A housing on a rover's right flank holds its switches and shelters the air inlets behind it. Millimetres: x out from the hull, y from mid-length toward the tail, z from the ground.

- Brackets: faces at x 92, M5 at y ±148, z 233 and 293, up to 1 mm off along y.
- Stop button and battery isolator, within reach of a person standing beside it. Both take 22.3 holes with a key notch 3.2 wide, to 24.1 high. The isolator is turned with 3 N m and has two 5 mm pins, 38 apart.
- Side marker lamp: two M4, 84 apart, and a lead 22 from its middle, toward the tail.
- Lets in 95 m³/h, but no rain from above.
- Tyres: 484 diameter, centres y ±448, z 242, from x 23 outward.
- Tray wall behind: outer face x 3.
- Air inlets on the hull: out to x 22, within y ±111, z 189 to 295. Over them a gutter, out to x 26, within y ±168, z 341 to 356.
- 40 a year.

The hand comes from above and outside, so the switches sit on a face that slopes 36° from level. Below it an upright face carries the marker lamp, and an underside folds back toward the hull. All are one piece of 1.9 mm 5052, laser-cut and folded, with flaps that close the ends.

The ends taper, from 212 mm half-length at the upper crease to 175 at the lower one. That keeps them about 20 mm from the tyres.

Air enters from below, where rain can't fall in. Eight slots of 60 x 14 mm give 6,550 mm², so 95 m³/h flows at 4 m/s at most; the gap between underside and hull lets in more. Along its top edge the slope stands 1 mm off the tray wall; what trickles through there runs into the gutter, or down beyond the inlets.

Beside the isolator's hole are two pin holes. They take its 3 N m with 3 / 0.038 = 79 N each, so the notch needn't. The M5 holes are slots along y, which take up the brackets' error. The pod is powder coated yellow, so the switches are easy to find.

CAD program (CadQuery, mm):

```python
"""Right pod. Here x is measured from the rover's middle, and its right is -x: the hull's side lies at x -292. The pod is drawn at +x, then mirrored."""

import math
import cadquery as cq

ALU_T = 3.04
SKIN_T, SKIN_R = 1.9, 2
CLEAR = {3: 3.4, 4: 4.5, 5: 5.5, 6: 6.6, 8: 9, 10: 11}  # clearance holes, ISO 273
SLOT_PLAY = 3
ENDS = (-1, 1)
HULL_X = 292
RELIEF = 3  # bend reliefs
WALL_X = HULL_X + ALU_T
POD_X, POD_CREASE, POD_CHIN, POD_TOP_Y = 386, (212, 409), (175, 216), 272  # half length and height of the two folds
POD_TOP_BEND, POD_CHIN_BEND, POD_SLOPE_L, POD_UNDER_L = 54, 64, 108, 80
POD_SCREW_Y = 148
POD_SCREW_ZS = (233, 293)
POD_AIR_SLOT, POD_AIR_ROWS, POD_AIR_YS = (60, 14), (20, 44), (-108, -36, 36, 108)  # in the underside
SWITCH_DOWN, ISOLATOR_Y, STOP_Y, SWITCH_HOLE = 55, 77, 162, 22.3  # IEC 60947-5-1 panel hole
SWITCH_NOTCH = (3.2, 24.1)  # width of the standard's key notch, and the hole's height over it
ISOLATOR_PIN_D, ISOLATOR_PIN_PITCH = 5, 38  # two pins under the bezel take the isolator's 3 N m, with 80 N each
MARKER_Z = 371
MARKER_PITCH = 84
MARKER_LEAD_Y = 22


def both_sides(half):
    """A closed outline from its half at +x."""
    return half + [(-x, y) for x, y in half[::-1]]


def bend(plane, a, b, angle, t, r):
    """Folds the edge from a to b of a sheet that lies on plane, to its left, away from the plane's z.
    Gives the bend and the plane of the flange: x away from the bend, y along it from a."""
    start, end = plane.toWorldCoords(a), plane.toWorldCoords(b)
    along = (end - start).normalized()
    normal = plane.zDir
    out = along.cross(normal)
    solid = (
        cq.Workplane(cq.Plane(start, along, out))
        .rect((end - start).Length, t, centered=False)
        .revolve(angle, (0, -r, 0), (1, -r, 0))
    )
    c, s = math.cos(math.radians(angle)), math.sin(math.radians(angle))
    turned = normal * c + out * s
    return solid, cq.Plane(start - normal * r + turned * r, out * c - normal * s, turned)


def flange(plane, outline, t):
    return cq.Workplane(plane).polyline(outline).close().extrude(t)


def pod_slope():
    """A seat on the pod's slope: z out of the pod, x down the slope."""
    lean = math.radians(POD_TOP_BEND)
    down = cq.Vector(math.sin(lean), 0, -math.cos(lean))
    return cq.Plane(cq.Vector(POD_X, 0, POD_CREASE[1]) - down * SWITCH_DOWN, down, cq.Vector(math.cos(lean), 0, math.sin(lean)))


NOTCH_TOP, ISOLATOR_PINS = SWITCH_NOTCH[1] - SWITCH_HOLE / 2, [e * ISOLATOR_PIN_PITCH / 2 for e in ENDS]

t, r = SKIN_T, SKIN_R
plane = cq.Plane.named("YZ", (POD_X - t, 0, 0))
setback = lambda angle: (r + t) * math.tan(math.radians(angle / 2))
top, low = POD_CREASE[1] - setback(POD_TOP_BEND), POD_CHIN[1] + setback(POD_CHIN_BEND)
end_low, end_top = (POD_CHIN[0] - r - t, low + RELIEF), (POD_CREASE[0] - r - t, top - RELIEF)
half = [(end_low[0] - RELIEF, low), end_low, end_top, (end_top[0] - RELIEF, top)]
pod = flange(plane, both_sides(half), t)

# slope
w = half[3][0]
fold, slope = bend(plane, (w, top), (-w, top), POD_TOP_BEND, t, r)
outline = [(0, 0), (RELIEF, w - POD_CREASE[0]), (POD_SLOPE_L, w - POD_TOP_Y), (POD_SLOPE_L, w + POD_TOP_Y), (RELIEF, w + POD_CREASE[0]), (0, 2 * w)]
sheet = cq.Sketch().polygon(outline + outline[:1]).vertices(">X").fillet(2)
pod = pod.union(fold).union(cq.Workplane(slope).placeSketch(sheet).extrude(t))

# underside
w = half[0][0]
fold, under = bend(plane, (-w, low), (w, low), POD_CHIN_BEND, t, r)
pod = pod.union(fold).union(flange(under, [(0, 0), (POD_UNDER_L, 0), (POD_UNDER_L, 2 * w), (0, 2 * w)], t))
air = (
    cq.Workplane(under)
    .pushPoints([(row, w + y) for row in POD_AIR_ROWS for y in POD_AIR_YS])
    .rect(*POD_AIR_SLOT[::-1])
    .extrude(t)
    .edges(cq.selectors.ParallelDirSelector(under.zDir))
    .fillet(5)
)
pod = pod.cut(air)

# ends
edge_y, deep = end_top[1] - end_low[1], POD_X - r - t - WALL_X - 1
length = math.hypot(end_top[0] - end_low[0], edge_y)
rise, fall = (deep / math.tan(math.radians(a)) * length / edge_y for a in (POD_TOP_BEND, POD_CHIN_BEND))
fold, end = bend(plane, end_low, end_top, 90, t, r)
pod = pod.union(fold).union(flange(end, [(0, 0), (deep, -fall), (deep, length + rise + 3), (2, length + 4.5), (0, length)], t))
fold, end = bend(plane, (-end_top[0], end_top[1]), (-end_low[0], end_low[1]), 90, t, r)
pod = pod.union(fold).union(flange(end, [(0, 0), (2, -4.5), (deep, -rise - 3), (deep, length + fall), (0, length)], t))

# switches
switches = (
    cq.Workplane(pod_slope())
    .pushPoints([(0, y) for y in (ISOLATOR_Y, STOP_Y)])
    .circle(SWITCH_HOLE / 2)
    .extrude(-t)
    .pushPoints([(-NOTCH_TOP / 2, y) for y in (ISOLATOR_Y, STOP_Y)])
    .rect(NOTCH_TOP, SWITCH_NOTCH[0])
    .extrude(-t)
    .pushPoints([(0, ISOLATOR_Y + y) for y in ISOLATOR_PINS])
    .circle((ISOLATOR_PIN_D + 0.2) / 2)
    .extrude(-t)
)
pod = pod.cut(switches)

# screws and marker
side = (
    cq.Workplane("YZ", origin=(POD_X, 0, 0))
    .pushPoints([(e * POD_SCREW_Y, z) for e in ENDS for z in POD_SCREW_ZS])
    .slot2D(CLEAR[5] + SLOT_PLAY, CLEAR[5])
    .extrude(-t)
    .pushPoints([(e * MARKER_PITCH / 2, MARKER_Z) for e in ENDS])
    .circle(CLEAR[4] / 2)
    .extrude(-t)
    .pushPoints([(MARKER_LEAD_Y, MARKER_Z)])
    .circle(10 / 2)
    .extrude(-t)
)
pod = pod.cut(side)

result = pod.mirror("YZ")
```
